One finger has to free a pair of locked pliers. Design the small lever that does it. It rocks on a 3.8 mm pin in the moving handle, a channel 6.4 mm wide inside at the pin. From that pin, x runs to the tail and y toward the handle's back.

The handle's inner back is 8 mm away at the nose (x = -22), 11 mm at the pin and 26 mm at x = 55. There the channel is 10 mm wide or more. The handle ends at x = 63.5, and the finger needs a pad beyond that.

A strut 5 mm thick, with a rounded lobe, rests on the nose about 18 mm from the pin. The nose, backed by the handle, is the strut's stop: it takes up to 700 N if the user keeps squeezing. To release, 100 N at the pad must lift the lobe with at least 350 N. Damp; 200,000 a year.

The ratio sets the length. With the lobe 18 to 19 mm from the pin, a finger at 70 mm gives at least 70 / 19 = 3.7, so 100 N becomes 370 N or more. The pad therefore runs on to x = 77.5, 14 mm past the handle.

A shallow channel is stiff enough in thin sheet. I press it from 1.2 mm C45, harden it to 45 HRC, tumble it and nickel plate it. Straight after plating I bake it at about 200 °C, to drive out the hydrogen that can crack steel this hard. At the pin it is 6.2 mm wide, with 0.1 mm a side in the handle, and its walls are deepest there to carry the 4 mm holes.

The nose is pinched in to 5.2 mm, so that the 5 mm strut bears on nearly the whole thickness of both wall edges. Its back rests on the handle's floor when locked, so most of the 700 N goes straight into the handle and not through the pin.

Toward the tail the walls run out and the channel spreads to a nearly flat pad, 10 mm wide with a rounded end, which is kinder to the finger.

CAD program (FreeCAD, mm):

```python
"""Release lever."""

import math

import FreeCAD as App
import Part
from FreeCAD import Vector

SHEET = 1.8  # both handles
WEB = 6  # the moving jaw and the strut's boss, which turn in the channels
CHANNEL = WEB + 0.4  # between the cheeks of either handle
WIDTH = CHANNEL + 2 * SHEET
SMALL_HOLE = 4
PLAY = 0.2
LEVER_T, LEVER_W, LEVER_R, FINGER_R = 1.2, CHANNEL - PLAY, 3, 4.5
HUB_ROWS = [(x, y, LEVER_W / 2) for x, y in [(-6, 7.4), (4.5, 8.2), (15, 8.6)]]
NOSE_ROWS = [(-24, 4.8, 2.6), (-15, 6.3, 2.6), HUB_ROWS[0]]  # pinched in, so that the strut's lobe covers both its edges
FINGER_ROWS = [HUB_ROWS[-1], (31, 9.1, 3.7), (47, 9.2, 4.6), (63, 9.1, 5), (79, 10.6, 5)]
LEVER_FORM = [NOSE_ROWS, HUB_ROWS, FINGER_ROWS]
LEVER_EDGE = [(-23, 15, 0), (-23, 3, 0), (-13.5, 3, 4), (-5, -5.5, 5), (8, -5.5, 8), (21, 1.2, 30), (54, 3.2, 10), (63, 6.6, 20), (77.5, 8.4, 0), (77.5, 15, 0)]


def outline(corners):
    """A closed wire through corners, each a point and the radius that rounds it."""
    bends = []
    for i, (point, radius) in enumerate(corners):
        before = (corners[i - 1][0] - point).normalize()
        after = (corners[(i + 1) % len(corners)][0] - point).normalize()
        inward = (before + after).normalize()
        half_angle = before.getAngle(after) / 2
        setback = radius / math.tan(half_angle)
        middle = point + inward * (radius / math.sin(half_angle) - radius)
        bends.append((point + before * setback, middle, point + after * setback))
    edges = []
    for i, (start, middle, end) in enumerate(bends):
        if corners[i][1]:
            edges.append(Part.Arc(start, middle, end).toShape())
        edges.append(Part.LineSegment(end, bends[(i + 1) % len(bends)][0]).toShape())
    return Part.Wire(edges)


def trough(form, wall, corner, height=60):
    """The outside of a channel that opens toward -y, or with wall the room in it. Its back is flat between corner radii."""
    lofts = []
    for rows in form:
        sections = []
        for x, back, half in rows:
            low, high, side = back - height + wall, back - wall, half - wall
            radius = min(corner, half - 0.1) - wall
            points = [(low, -side), (high, -side), (high, side), (low, side)]
            sections.append(outline([(Vector(x, y, z), radius) for y, z in points]))
        lofts.append(Part.makeLoft(sections, True, False, False, 8))
    return lofts[0].multiFuse(lofts[1:])


def pressing(form, wall, edge, corner, end_r):
    """A pressed channel, trimmed to its edge; end_r rounds its tail."""
    profile = outline([(Vector(x, y, -WIDTH), radius) for x, y, radius in edge])
    trim = Part.Face(profile).extrude(Vector(0, 0, 2 * WIDTH))
    sheet = trough(form, 0, corner).cut(trough(form, wall, corner)).common(trim)
    box = sheet.optimalBoundingBox()
    length, depth, width = 2 * box.XMax, 2 * box.YLength, box.ZLength + 0.2
    tail = Part.makeBox(length, depth, width, Vector(-length / 2, -depth / 2, -width / 2))
    upright = [e for e in tail.Edges if abs(e.tangentAt(e.FirstParameter).y) > 0.9]
    return sheet.common(tail.makeFillet(end_r, upright))


lever = pressing(LEVER_FORM, LEVER_T, LEVER_EDGE, LEVER_R, FINGER_R).cut(
    Part.makeCylinder(SMALL_HOLE / 2, 2 * WIDTH, Vector(0, 0, -WIDTH))
)

result = lever
Part.show(result)
```
